A 0.8 kg touchscreen, 262 x 148 mm, stands off the flat steel front of a machine, centred 1500 mm above the floor, and this part carries it and hides its cable. The screen has four M4 threads on 30 mm across by 60 mm up; the front is 1.5 mm sheet, reached from behind, with an 18 mm cable hole at 1400 mm height on the same centreline, and a stop button below reaches up to 1238 mm. The part also holds a 19 mm push button, 26 mm deep behind its face, and two data sockets that snap into 20 x 24 mm holes in a side wall; allow for a 50 N push at the screen's edge, and 60 a year.

It is a hollow box with openings on three faces, wanted 60 times a year, so I print it in PA12 powder, dyed black. A folded box would show seams, and its thin edge would hold no screws.

It is 57 mm wide, 249 mm high and 39 mm deep, with 4 mm walls. The depth leaves 35 mm inside, enough for the button's 26 mm. The bottom is at 1311 mm, 73 mm above the stop button, so a hand can strike that freely.

The top and both lower corners are left solid for four tapping screws that come through the sheet from behind. A 50 N push at the screen's edge, 131 mm out, puts about 55 N on each of the two far screws, which is little for 13 mm screws in nylon. The face has a 19.2 mm hole for the button, four for the screen and one for its cable. Both sockets sit in the right wall.

CAD program (build123d, mm):

```python
"""Console arm, drawn lying on its back.

Seen from in front of the machine, x runs to the right, y is the height above the floor, and z stands out from the steel front.
So UP here points out of the front, and REAR to the right.
"""

from build123d import *

SCREEN_Z = 1500
ARM_DEEP = 39
ARM_W = 57
ARM_Z = (1311, 1560)
START_Z = 1340
DATA_Z, DATA_HOLE = (1378, 1422), (20, 24)
PILOT = {2.9: 2.3, 4.2: 3.2}
CUT = Mode.SUBTRACT
UP = (0, 0, 1)
DOWN = (0, 0, -1)
REAR = (1, 0, 0)
LEFT = (0, 1, 0)
HERE = Location()
PM = (1, -1)


def at(point, z=UP, x=None):
    """A place whose own z (and x) point the given ways."""
    return Location(Plane(origin=point, z_dir=z, x_dir=x or (LEFT if abs(z[0]) > 0.9 else REAR)))


def each(outer, inner):
    return [a * b for a in outer for b in inner]


def grid(dx, dy, z=0):
    return [Pos(i * dx / 2, j * dy / 2, z) for i in PM for j in PM]


def block(x0, x1, y0, y1, z0, z1, mode=Mode.ADD, places=(HERE,)):
    with Locations(*each(places, [Pos((x0 + x1) / 2, (y0 + y1) / 2, (z0 + z1) / 2)])):
        Box(abs(x1 - x0), abs(y1 - y0), abs(z1 - z0), mode=mode)


def rod(d, z0, z1, mode=Mode.ADD, places=(HERE,)):
    with Locations(*each(places, [Pos(0, 0, (z0 + z1) / 2)])):
        Cylinder(d / 2, abs(z1 - z0), mode=mode)


def rounded(w, h, r):
    face = Face.make_rect(w, h)
    return face.fillet_2d(r, face.vertices())


DATA_SEATS = [at((ARM_W / 2, z, ARM_DEEP / 2 - 2), REAR, DOWN) for z in DATA_Z]  # in the console's right side

with BuildPart() as p:
    z0, z1 = ARM_Z
    extrude(Pos(0, (z0 + z1) / 2, 0) * rounded(ARM_W, z1 - z0, 8), amount=ARM_DEEP, dir=UP)
    extrude(Pos(0, (z0 + z1 - 4) / 2, 0) * rounded(ARM_W - 8, z1 - z0 - 32, 4), amount=ARM_DEEP - 4, dir=UP, mode=CUT)
    block(-12, 12, z0 + 4, z0 + 20, 0, ARM_DEEP - 4, CUT)
    rod(19.2, 0, ARM_DEEP, CUT, [Pos(0, START_Z, 0)])
    rod(14, 0, ARM_DEEP, CUT, [Pos(0, SCREEN_Z, 0)])
    block(-DATA_HOLE[0] / 2, DATA_HOLE[0] / 2, -DATA_HOLE[1] / 2, DATA_HOLE[1] / 2, -5, 0, CUT, DATA_SEATS)
    rod(4.5, 0, ARM_DEEP, CUT, each([Pos(0, SCREEN_Z, 0)], grid(30, 60)))
    rod(PILOT[4.2], 0, 14, CUT, [Pos(s * 20, z, 0) for s in PM for z in (z0 + 9, z1 - 9)])

result = p.part
```
